Rope sheaves turn 30 mm behind the open end of a manipulator's outer arm, and a cover must keep hands and dust out. Take the arm's end edge, at the height of its top face, as datum. The arm is 200 mm wide; below it hangs a trough 210 mm wide whose floor is 205 mm under the datum. Two M6 threads in the top face lie 18 mm behind the edge, 60 mm either side of the centreline. The cover carries no load beyond a knock and must come off quickly for rope inspection. One goes on each of 100 machines a year, painted to match.

Nothing but a knock loads it, so 2 mm 5052 aluminium is enough; it is laser-cut and folded once. The single bend gives a short leg on the arm's top face and a long one down over the opening.

The short leg reaches 30 mm behind the edge, with two 7 mm holes for the M6 screws, which are thus the only fastening to undo. The front leg hangs 2 mm clear of the arm's end, so a sawn or folded edge that isn't quite square doesn't push it out. It ends 3 mm below the trough's floor, 208 mm down, and covers the end of arm and trough together. Left open, the 2 mm gap down both sides and along the floor would stop fingers, but not dust. After painting, a soft self-adhesive foam strip, 15 mm wide and 6 mm thick, is therefore stuck inside the front leg, flush with these three edges, with its upper ends pushed right up into the bend. Being thicker than the gap, it stays in touch even where the leg gives a little. The bend may stand open by half a degree at most: that widens the gap at the floor to 3.8 mm, and the play of the screws in their holes can add 0.5 mm. The foam still fills these 4.3 mm, with 1.7 mm left for an edge that isn't square. The trough is of 1.5 mm sheet, so on a flush cover its edge would miss the foam if either sat 1.5 mm out; hence the 3 mm.

The width of 216 mm follows the trough, the wider of the two, with the same 3 mm over on each side. The bend's inner radius is 2 mm, equal to the sheet.

The model, in build123d:

```python
"""Nose cover."""

import math
from build123d import *

BOTH = (-1, 1)


def toward(start, length, angle):
    return start[0] + length * math.cos(math.radians(angle)), start[1] + length * math.sin(math.radians(angle))


ARM_W = 200
ARM_H = 160
COVER_H = 45
FLOOR_Z = -ARM_H - COVER_H
NOSE_T, NOSE_SCREWS = 2, [(-18, side * 60) for side in BOTH]
NOSE_OVER = 3  # past the trough's sides and floor, so that its thin edge surely meets the foam
# After painting, soft foam 15 x 6 is stuck inside the front leg, along its sides and lower edge
NOSE = [(-30, NOSE_T / 2), (3, NOSE_T / 2), (3, FLOOR_Z - NOSE_OVER)]
COVER_HOLE = 7


def outline(points, plane=Plane.XY):
    """A closed outline; a third number rounds that corner."""
    with BuildSketch(plane) as sketch:
        with BuildLine():
            Polyline([p[:2] for p in points], close=True)
        make_face()
        for x, y, radius in (p for p in points if len(p) == 3):
            fillet(sketch.vertices().sort_by_distance((x, y, 0))[0], radius)
    return sketch.sketch


def folded(path, t, radius):
    """The section of a sheet that is folded along a middle line in XZ."""
    ways = [math.atan2(b[1] - a[1], b[0] - a[0]) for a, b in zip(path, path[1:])]
    sides = {-1: [], 1: []}
    for point, before, after in zip(path, ways[:1] + ways, ways + ways[-1:]):
        turn = math.remainder(after - before, math.tau)
        for side, points in sides.items():
            corner = toward(point, side * t / 2 / math.cos(turn / 2), math.degrees(before + turn / 2) + 90)
            points.append((*corner, radius + t * (side * turn < 0)) if turn else corner)
    return outline(sides[-1] + sides[1][::-1], Plane.XZ)


with BuildPart() as cover:
    extrude(folded(NOSE, NOSE_T, NOSE_T), ARM_W / 2 + 5 + NOSE_OVER, both=True)
    with Locations(*NOSE_SCREWS):
        Hole(COVER_HOLE / 2)

result = cover.part
```
